A depth camera in a robot's chest must look 25° below level, and hold that aim while the robot walks. Behind it stands an upright plate, 4 mm thick, with two 3.4 mm holes 16 mm apart. Measured from the plate's front face and the holes' level, the middle of the camera's back lies 28.3 mm ahead and 11.6 mm up. The camera is 90 × 25 × 25 mm, weighs 72 g and has two M3 threads in its back, 45 mm apart. Camera and bracket are put together on the bench, and then go onto the plate as one. The place is dry and hidden behind a cover. 50 a year.

The camera weighs 0.7 N, and even a hard step at five times that asks only 3.5 N, so strength doesn't matter. The angle and the stiffness do. Bent sheet would need its angle set and could spring, while a printed block has the 25° built in. At 50 a year PA12 powder printing needs no tool, and the part stays unpainted because nobody sees it.

A pad of 58 × 20 mm, 4 mm thick, lies flat on the camera's back. A solid wedge joins it to the plate. The wedge is 28 mm wide, so the camera's screw heads, 22.5 mm from the middle, stay free for a driver.

From the plate's side, two 2.3 mm pilot holes run 11 mm into the wedge for thread-forming screws. The wedge is nearly 16 mm deep there, so they don't break through.

The part in CadQuery (millimetres):

```python
"""Camera bracket, drawn where it sits in the robot: z is the height above the floor, and the robot faces -y.

The plate's front face lies at y = -56, and its holes at x = 8 and -8, z = 1306."""

import cadquery as cq

CLEAR = {2: 2.4, 2.5: 2.9, 3: 3.4, 4: 4.5, 5: 5.5, 6: 6.6, 8: 9}

TAPPING_PILOT = 2.3
PILOT_DEPTH = 11

DECK_FRONT = -52
CHEST_PLATE_Y = DECK_FRONT - 4
CAMERA = cq.Location((0, -107, 1307), (25, 0, 0))  # the middle of its face; tilted so, it sees the hands' work, and the floor from 0.95 m ahead
CAMERA_DEPTH, CAMERA_SEAT = 25, 4
CAMERA_SCREWS = [(22.5, 0), (-22.5, 0)]
CAMERA_POSTS = [(8, 1306), (-8, 1306)]

back = CAMERA_DEPTH + CAMERA_SEAT
tilted = (
    cq.Workplane("XZ", origin=(0, back, 0))
    .rect(58, 20)
    .extrude(CAMERA_SEAT)
    .edges("|Y")
    .fillet(4)
    .faces("<Y")
    .workplane(centerOption="CenterOfBoundBox")
    .pushPoints(CAMERA_SCREWS)
    .hole(CLEAR[3])
)
low, high = ((CAMERA * cq.Location((0, back - 1, z))).toTuple()[0][1:] for z in (-9, 9))

web = (
    cq.Workplane("YZ")
    .polyline([low, (CHEST_PLATE_Y, 1294), (CHEST_PLATE_Y, 1321), high])
    .close()
    .extrude(14, both=True)
)
pilot_holes = (
    cq.Workplane("XZ", origin=(0, CHEST_PLATE_Y, 0))
    .pushPoints(CAMERA_POSTS)
    .circle(TAPPING_PILOT / 2)
    .extrude(PILOT_DEPTH)
)
bracket = cq.Workplane(obj=tilted.val().moved(CAMERA)).union(web).cut(pilot_holes)

result = bracket
```
